A vending kiosk's steel frame needs a closed front corner on its left, beside the front door. Measure from this corner's outer front edge, where it stands on top of the base plate: inward, rearward, up. The plate itself runs on 60 mm forward of that, below the door.
- Close the corner from the base plate to a 3 mm cap plate at 1,712.5 up.
- The frame's post stands 1.5 to 41.5 inward and 58 to 98 rearward.
- Two 40 mm square rails end at 41 inward, 0 to 40 rearward. They lie at 7 to 47 and 1,672.5 to 1,712.5 up. Join them to the corner.
- The front door swings past: nothing may stand forward of zero.
- The side door's edge begins 68 rearward.
- That door weighs 7.5 kg. Its weld-on hinge leaves lie on the outer side, 42 to 62 rearward, at 1,272 to 1,322 and from 1,702 up. The upper one pulls with 70 N.
- Indoor use, visible, wiped daily. 300 a year.

The corner has to bridge post, rails and base plate, and take hinge welds, so it is a steel channel. I cut it from 1.5 mm DC01 by laser and fold it twice on the brake with a 3 mm inside radius; both bends run its full 1,712.5 mm.

The 1.5 mm sheet just fills the step between the wall's plane and the post. The side runs 66 mm rearward, so it laps the post by 8 mm for a weld and stays 2 mm short of the side door. The front face is 41 mm wide and ends where the rails begin. A 15 mm return there stiffens the free edge and gives the rail ends a face to weld to.

The lower hinge leaf lies fully on the side. The upper leaf meets it over only 10.5 mm, because the cap plate ends the channel there. That weld needs care. The channel is coated with the frame.

The part in build123d (millimetres):

```python
"""Left jamb. The brief's datum lies at x = -440, y = 45, z = 0; x runs inward, y rearward, z up."""

from build123d import *

UP = (0, 0, 1)
HALF = 440
SKIN = 1.5
PANEL_R = 3
BASE_Z, BASE_T = 100, 3
FOOT_Z = BASE_Z + BASE_T
JAMB_Y, JAMB_X, JAMB_TOP, JAMB_RETURN = (45, 111), (-399, 350), 1815.5, 15


def strip(plane, points, t, radii=None):
    """Section of a bent sheet. The metal lies left of the line; inside radii are one thickness unless given."""
    line = [Vector(p) for p in points]
    ways = [(b - a).normalized() for a, b in zip(line, line[1:])]
    sides = [Vector(-w.Y, w.X) for w in ways]
    mitres = [sides[0], *[(a + b) / (1 + a.dot(b)) for a, b in zip(sides, sides[1:])], sides[-1]]
    other = [p + m * t for p, m in zip(line, mitres)]
    with BuildSketch(plane, mode=Mode.PRIVATE) as section:
        Polygon(*line, *other[::-1], align=None)
        for k, r in enumerate(radii or [t] * (len(line) - 2), 1):
            outside = ways[k - 1].cross(ways[k]).Z > 0
            for corner, radius in ((line[k], r + t * outside), (other[k], r + t * (not outside))):
                fillet(section.vertices().sort_by_distance(corner)[0], radius)
    return section.sketch


line = [(-HALF, JAMB_Y[1]), (-HALF, JAMB_Y[0]), (JAMB_X[0], JAMB_Y[0]), (JAMB_X[0], JAMB_Y[0] + JAMB_RETURN)]

with BuildPart() as channel:
    extrude(strip(Plane.XY, line, SKIN, [PANEL_R] * 2), amount=JAMB_TOP - FOOT_Z, dir=UP)

result = channel.part
```
